- It anchors the upper end of a gas spring to the side rib of an oven's hood. The hood swings up 70° for cleaning.
- The rib is a 4 mm steel plate and can be given a round hole.
- Datum: the rib's inner face. The spring's eye is 10 mm thick, and its middle lies 13.5 mm inward.
- The eye turns on a bought shoulder screw, ISO 7379, with a shoulder of 10 x 12 mm and an M8 thread 13 mm long.
- The spring pushes with 500 N, across the screw.
- A fixed pillar begins 14 mm outward of the datum, and the hood must swing past it.
- 80 a year.

Screwed straight into the 4 mm rib, an M8 thread of 1.25 mm pitch would hold by about three turns, and the eye would sit 7.5 mm too far out. So a boss goes through the rib and is welded on both sides.

It is a slice of 20 mm bright bar, 18 mm long, drilled and tapped M8 right through. That takes the whole 13 mm of thread.

Its inner face stands 7.5 mm in from the rib. The 12 mm shoulder seats there, which puts the eye's middle at 13.5 mm with 1 mm of play on each side. The other end stands 6.5 mm out of the rib, enough for a weld all round, and passes the pillar with 3.5 mm to spare.

At the rib the spring bends the boss with 500 N x 13.5 mm = 6.8 N·m. The bored section has a modulus of 765 mm³, so that is 9 MPa.

The material is S355, powder coated with the hood.

CAD program (CadQuery, mm):

```python
"""Rib boss. It passes through the rib, is welded on both sides, and takes the whole thread of the gas spring's pivot.

The screw's shoulder seats on z = 0, and z points inward; the rib's inner face, the datum, lies at z = -7.5.
"""

import cadquery as cq

SPRING_PIVOT, SPRING_BOSS, RIB_BOSS = (10, 12, 8, 13), (20, 34), 18

result = (
    cq.Workplane("XY")
    .circle(SPRING_BOSS[0] / 2)
    .circle(SPRING_PIVOT[2] / 2)  # M8
    .extrude(-RIB_BOSS)
)
```
